Background: a small terminal box hangs on the side of an outdoor switchgear cover. Its three walls are one U of 1.5 mm stainless sheet, open toward the cover. This piece closes the bottom.

Requirements:
- The space between the walls is 149 mm long and 68.5 mm deep, measured from the open edge. The U's inside corners have a 1.5 mm radius.
- The open edge presses into a sponge gasket, so the floor must end level with the walls there.
- A bar on the cover lies on top of the floor. It has two M5 threads, 7.5 mm from the open edge and 52 mm either side of the middle. Screws from below pull the box to it, each with a sealing washer 10 mm across.
- Rain and dust must stay out, from -40 to +40 °C.
- 3,000 a year.

A flat plate does this job. Turned-up flanges would only add bends, because the walls already give an edge to weld to on three sides. I use the walls' own material and thickness, 1.5 mm stainless 304, so that the seam melts both sides evenly.

The blank is laser-cut to 149 x 68.5 mm, the full opening. All four corners are rounded to 1.5 mm: two lie in the bends of the U, and the weld fills the small notches that the other two leave at the open edge.

Two 5.5 mm holes pass the M5 screws. Their edges are 4.75 mm from the open edge, and the 10 mm washers still lie wholly on flat sheet, 2.5 mm inside that edge.

The part in OpenSCAD (millimetres):

```openscad
// Side box floor. The origin is the middle of its underside; the open edge lies at +x.

$fn = 96;

CLEAR = 5.5;  // ISO 273 clearance hole, M5
GASKET_GAP = 2.5;
BOX_OUT = 70;
BOX_LONG = 152;
BOX_T = 1.5;
BAR_HOLES = 52;
BOX_BAR = [20, 6, 130];
BOX_SCREW_OUT = BOX_BAR[0] / 2 - GASKET_GAP;

wide = BOX_OUT - BOX_T;
screws = [for (s = [-1, 1]) [wide / 2 - BOX_SCREW_OUT, s * BAR_HOLES]];

module holes(d, places) {
    for (p = places)
        translate(p) circle(d = d);
}

module flat_plate(size, thickness, corner, hole, places) {
    linear_extrude(thickness)
        difference() {
            offset(r = corner) offset(delta = -corner)
                square(size, center = true);
            holes(hole, places);
        }
}

flat_plate([wide, BOX_LONG - 2 * BOX_T], BOX_T, BOX_T, CLEAR, screws);
```
